A radio's AM aerial is a ferrite rod, 8 mm across, 70 long and 18 g, that must sit parallel to the circuit board with its axis 14 mm above it. Two holders carry it, 48 mm apart. Under each, the 1.6 mm board has a 3.2 mm hole straight below the rod's axis and a 2.5 mm hole 5 mm to the side, square to the rod; a 2.9 × 9.5 mm thread-forming screw comes up from below. No metal may close a loop round the rod, since that would spoil reception. The rod is brittle and is set in wax. That makes 100,000 holders a year.

A ring round a ferrite rod must not conduct, so the holder is moulded ABS. It is an upright plate 3 mm thick and 14 wide, with a round head and an 8.3 mm hole. The 0.15 mm all round lets the brittle rod slide in without force and leaves room for wax.

A 3 mm plate is too thin for the screw, so a 5.8 mm boss runs up its middle with a pilot hole 8.6 mm deep. The screw enters 9.5 - 1.6 = 7.9 mm and doesn't bottom. One screw alone would let the holder turn, so a 2.4 mm peg, as long as the board is thick, drops into the second hole.

The mould parts through the plate's middle, and one slide draws the pilot's pin. The peg is on one side only, so a holder can be threaded on the rod the wrong way round; the assembler has to watch that.

The model, in CadQuery:

```python
"""Rod holder. Stands on the board at y = 0, screwed from below; a peg keeps it from turning."""

import cadquery as cq

BOSS_D = 5.8
PILOT_D = 2.3
BOARD_T = 1.6
ROD_D = 8
ROD_RISE = 14
HOLDER_W = 14
HOLDER_T = 3
HOLDER_BOSS = 8.6
PEG_AT = 5
PEG_D = 2.4

holder = (
    cq.Workplane("XY")
    .moveTo(-HOLDER_W / 2, 0)
    .lineTo(HOLDER_W / 2, 0)
    .lineTo(HOLDER_W / 2, ROD_RISE)
    .threePointArc((0, ROD_RISE + HOLDER_W / 2), (-HOLDER_W / 2, ROD_RISE))
    .close()
    .moveTo(0, ROD_RISE)
    .circle(ROD_D / 2 + 0.15)
    .extrude(HOLDER_T / 2, both=True)
)

boss = cq.Workplane("XZ").circle(BOSS_D / 2).extrude(-(HOLDER_BOSS + 1))
pilot = (
    cq.Workplane("XY")
    .polyline([(0, 0), (PILOT_D / 2, 0), (PILOT_D / 2 - 0.1, HOLDER_BOSS), (0, HOLDER_BOSS)])
    .close()
    .revolve(360, (0, 0, 0), (0, 1, 0))
)
peg = cq.Workplane("XZ").center(-PEG_AT, 0).circle(PEG_D / 2).extrude(BOARD_T)

result = holder.union(boss).cut(pilot).union(peg)
```
